Design the end cap through which an air cylinder's rod passes. It also feeds that end with air, through a G1/8 port on -x. Sizes run from the outer face, z = 0, and the rod axis.
- Barrel: joint at z = 15, bore 32 mm with a lead-in from 33 mm at the joint to z = 15.85, sealed by a 29 x 1.5 O-ring.
- Switch slots continue the barrel's on the other three sides: pairs 9.8 mm apart, floor 17.7, ledge 21.1, width 6.8, mouth 5.5 mm.
- Corners, 32.5 mm square: M9 screws on the diagonal x = -y, heads 11.5 x 7 mm, sunk; M6 threads on the other, under 9 x 5 mm counterbores.
- Rod 12 mm; press-in bush 18 x 8 mm; rod seal for a 16.5 mm gland and 14.5 mm mouth, its shoulder at z = 1.2 and its lips ending at z = 5.2.
- Cushion ring on z = 13.5: body 26.8 mm, snap rim 28.3 x 0.8 mm, peg 2.8 x 1.5 mm opposite its air notch, both at radius 11.5.
- Landing piston: rim to z = 17.8, 26.8 mm boss to z = 16.3.
- 10 bar, proof 15; landings 2.8 kN. 20,000 yearly.

A slice of 6061-T6 extrusion brings the outline and slots with it. Spigot, bush seat and seal gland are then turned in one chucking, so that the rod runs true to the bore. Drilling, tapping and anodising follow.

The rod's way widens inward in steps: a 14.5 mm mouth, a 16.5 mm gland from z = 1.2, and an 18 mm seat from z = 5.5. The seal therefore goes in from inside, and the bush closes the gland. Air pushes both against shoulders.

The spigot is 31.94 mm across and ends at z = 17.5, clear of the landing piston. Its groove, 29.8 mm across, squeezes the O-ring by about a quarter. Inside, a 27.6 mm recess with a 28.4 mm undercut holds the cushion ring.

Screw heads sink into 7.2 mm counterbores, which leaves 7.8 mm of metal to clamp. The port is at z = 8.2, 6 mm off centre. Drillings of 3 mm turn its air toward the notch.

The part in build123d (millimetres):

```python
"""Front cap. The rod's way widens inward in steps: mouth, gland for the seal, seat for the bush."""

import math
from build123d import *

BORE = 32
CAP_W, CAP_L = 47, 15
CROWN_R, CROWN_FROM = 15, 8  # top and bottom fall away in an arc, from this far inside each side
EDGE_R = 1
SLOT_PITCH = 9.8  # T-slots for type 8 proximity switches
SLOT_FLOOR, SLOT_LEDGE = 17.7, 21.1  # from the axis
SLOT_W, SLOT_MOUTH = 6.8, 5.5
SLOT_R, LEDGE_R = 0.4, 0.3
SLOT_SIDES = (0, 180, -90)  # the fourth side carries the ports
FLUTE_R, FLUTE_PITCH, FLUTES = 0.25, 0.75, 3  # fine flutes in the floor of one slot of the caps
MOUNT = 32.5
MOUNT_THREAD = 6
MOUNT_SINK_D, MOUNT_SINK_L = 9, 5
SCREW_AT = [(MOUNT / 2, -MOUNT / 2), (-MOUNT / 2, MOUNT / 2)]
OPEN_AT = [(x, -y) for x, y in SCREW_AT]
BREAK = 0.2  # on the mouths of holes
LEAD = 0.3  # lead-in of fits
HEAD_SINK_D, HEAD_SINK_L = 12.5, 7.2
SCREW_THREAD = 9
SCREW_HOLE = SCREW_THREAD + 0.5
SPIGOT_D, SPIGOT_L = BORE - 0.06, 2.5
SPIGOT_GROOVE_D, SPIGOT_GROOVE_W = 29.8, 1.8  # squeezes the O-ring by 25% in the bore, and by 21% where the air pushes it toward the lead-in
RECESS_D, RECESS_Z = 27.6, 13.5  # for the cushion ring
UNDERCUT_D, UNDERCUT_W = RECESS_D + 0.8, 1  # holds the cushion ring
PORT_THREAD = 9.728
PORT_DRILL = 8.8
PORT_Y, PORT_Z = -6, 8.2  # off centre, away from the collar screw: above the axis at the rear, below it at the front
PORT_THREAD_L, PORT_DRILL_L = 8, 9.5
AIR_D, AIR_R = 3, 11.5  # drilling from the port to the floor of the recess
AIR_ANGLE = 180 - math.degrees(math.asin(PORT_Y / AIR_R))
AIR_X = AIR_R * math.cos(math.radians(AIR_ANGLE))
AIR_OVER = AIR_D / 4  # where the drillings meet, the one from the recess runs this far past the other's axis, and the one from the port stops this far short
PEG_HOLE_L = 2  # opposite the air drilling
DRILL_POINT = 140
MOUTH_D, MOUTH_L = 14.5, 1.2
GLAND_D = 16.5  # open from inside; the bush closes it
BUSH_D, BUSH_L = 18, 8  # ISO 2795 sintered bush 12 x 18 x 8, in a seat of H7
BUSH_Z = RECESS_Z - BUSH_L
RAMP = 30  # the gland's mouth eases the seal's outer lip in at this angle


def half_section(*corners):
    """A sketch of (radius, z) corners, to revolve about Z."""
    with BuildSketch(Plane.XZ) as sketch:
        with BuildLine():
            Polyline(*corners, close=True)
        make_face()
    return sketch.sketch


def point_length(d):
    """Length of a drill's point."""
    return d / 2 / math.tan(math.radians(DRILL_POINT / 2))


def ramp_length(rise):
    """Length of a ramp that lifts a seal's lip."""
    return rise / math.tan(math.radians(RAMP))


def slotted_square(width):
    """The outline that caps and barrel share."""
    half = width / 2
    drop = CROWN_R - math.sqrt(CROWN_R**2 - CROWN_FROM**2)
    with BuildSketch() as sketch:
        with BuildLine():
            Polyline((half, half - drop), (half, 0), (0, 0), (0, half), (half - CROWN_FROM, half))
            RadiusArc((half - CROWN_FROM, half), (half, half - drop), CROWN_R)
        make_face()
        fillet(sketch.vertices().group_by(Axis.X)[-1].sort_by(Axis.Y)[-1], EDGE_R)
        mirror(about=Plane.YZ)
        mirror(about=Plane.XZ)
        with Locations([Rot(Z=side) for side in SLOT_SIDES]):
            with Locations((-SLOT_PITCH / 2, SLOT_FLOOR), (SLOT_PITCH / 2, SLOT_FLOOR)):
                Rectangle(SLOT_W, SLOT_LEDGE - SLOT_FLOOR, align=(Align.CENTER, Align.MIN), mode=Mode.SUBTRACT)
                Rectangle(SLOT_MOUTH, half, align=(Align.CENTER, Align.MIN), mode=Mode.SUBTRACT)
        for level, radius in ((SLOT_FLOOR, SLOT_R), (SLOT_LEDGE, LEDGE_R), (half, SLOT_R)):
            fillet([v for v in sketch.vertices() if min(abs(v.X), abs(v.Y)) < SLOT_PITCH and math.isclose(max(abs(v.X), abs(v.Y)), level)], radius)
    return sketch.sketch


def cap_section():
    """The solid extrusion that both caps are cut from."""
    outline = slotted_square(CAP_W)
    with BuildSketch() as sketch:
        add(outline)
        with Locations((-SLOT_PITCH / 2, -SLOT_FLOOR)):
            with GridLocations(FLUTE_PITCH, 0, FLUTES, 1):
                Circle(FLUTE_R, mode=Mode.SUBTRACT)
    return sketch.sketch


def drilling(depth):
    """An air drilling from z = 0, with the drill's point."""
    return half_section((0, 0), (AIR_D / 2, 0), (AIR_D / 2, depth), (0, depth + point_length(AIR_D)))


def cap_blank():
    """What both caps share: spigot, recess, corner holes, port and air way. The outer face is z = 0."""
    section = cap_section()
    top, land = CAP_L + SPIGOT_L, CAP_L + SPIGOT_GROOVE_W
    spigot = half_section((0, CAP_L), (SPIGOT_GROOVE_D / 2, CAP_L), (SPIGOT_GROOVE_D / 2, land), (SPIGOT_D / 2, land), (SPIGOT_D / 2, top - BREAK), (SPIGOT_D / 2 - BREAK, top), (0, top))
    recess = half_section((0, RECESS_Z), (UNDERCUT_D / 2, RECESS_Z), (UNDERCUT_D / 2, RECESS_Z + UNDERCUT_W), (RECESS_D / 2, RECESS_Z + UNDERCUT_W), (RECESS_D / 2, top - LEAD), (RECESS_D / 2 + LEAD, top), (0, top))
    port = half_section((0, 0), (PORT_THREAD / 2 + BREAK, 0), (PORT_THREAD / 2, BREAK), (PORT_THREAD / 2, PORT_THREAD_L), (PORT_DRILL / 2, PORT_THREAD_L), (PORT_DRILL / 2, PORT_DRILL_L), (0, PORT_DRILL_L + point_length(PORT_DRILL)))
    outer_face = Plane((0, 0, 0), x_dir=(1, 0, 0), z_dir=(0, 0, -1))
    port_face = Plane((-CAP_W / 2, PORT_Y, PORT_Z), z_dir=(1, 0, 0))
    # air from the port, round a corner, to the notch of the cushion ring
    across = port_face, drilling(CAP_W / 2 + AIR_X - AIR_OVER)
    along = Plane((AIR_X, PORT_Y, RECESS_Z), z_dir=(0, 0, -1)), drilling(RECESS_Z - PORT_Z + AIR_OVER)
    peg_hole = Plane((-AIR_X, -PORT_Y, RECESS_Z), z_dir=(0, 0, -1)), drilling(PEG_HOLE_L)
    with BuildPart() as cap:
        extrude(section, CAP_L)
        revolve(spigot, Axis.Z)
        revolve(recess, Axis.Z, mode=Mode.SUBTRACT)
        with Locations([outer_face.location * Pos(x, -y) for x, y in SCREW_AT]):
            CounterSinkHole(HEAD_SINK_D / 2, HEAD_SINK_D / 2 + BREAK, HEAD_SINK_L, 90)
            Hole(SCREW_HOLE / 2)
        with Locations([outer_face.location * Pos(x, -y) for x, y in OPEN_AT]):
            CounterSinkHole(MOUNT_SINK_D / 2, MOUNT_SINK_D / 2 + BREAK, MOUNT_SINK_L, 90)
            with Locations((0, 0, -MOUNT_SINK_L)):
                CounterSinkHole(MOUNT_THREAD / 2, MOUNT_THREAD / 2 + BREAK, CAP_L, 90)
        for mouth, hole in ((port_face, port), across, along, peg_hole):
            revolve(mouth * hole, Axis(mouth.origin, mouth.z_dir), mode=Mode.SUBTRACT)
    return cap.part


blank = cap_blank()
rod_way = half_section((0, 0), (MOUTH_D / 2 + BREAK, 0), (MOUTH_D / 2, BREAK), (MOUTH_D / 2, MOUTH_L),
                       (GLAND_D / 2, MOUTH_L), (GLAND_D / 2, BUSH_Z - ramp_length(BREAK)), (GLAND_D / 2 + BREAK, BUSH_Z),
                       (BUSH_D / 2, BUSH_Z), (BUSH_D / 2, RECESS_Z - LEAD), (BUSH_D / 2 + LEAD, RECESS_Z), (0, RECESS_Z))
with BuildPart() as cap:
    add(blank)
    revolve(rod_way, Axis.Z, mode=Mode.SUBTRACT)

result = cap.part
```
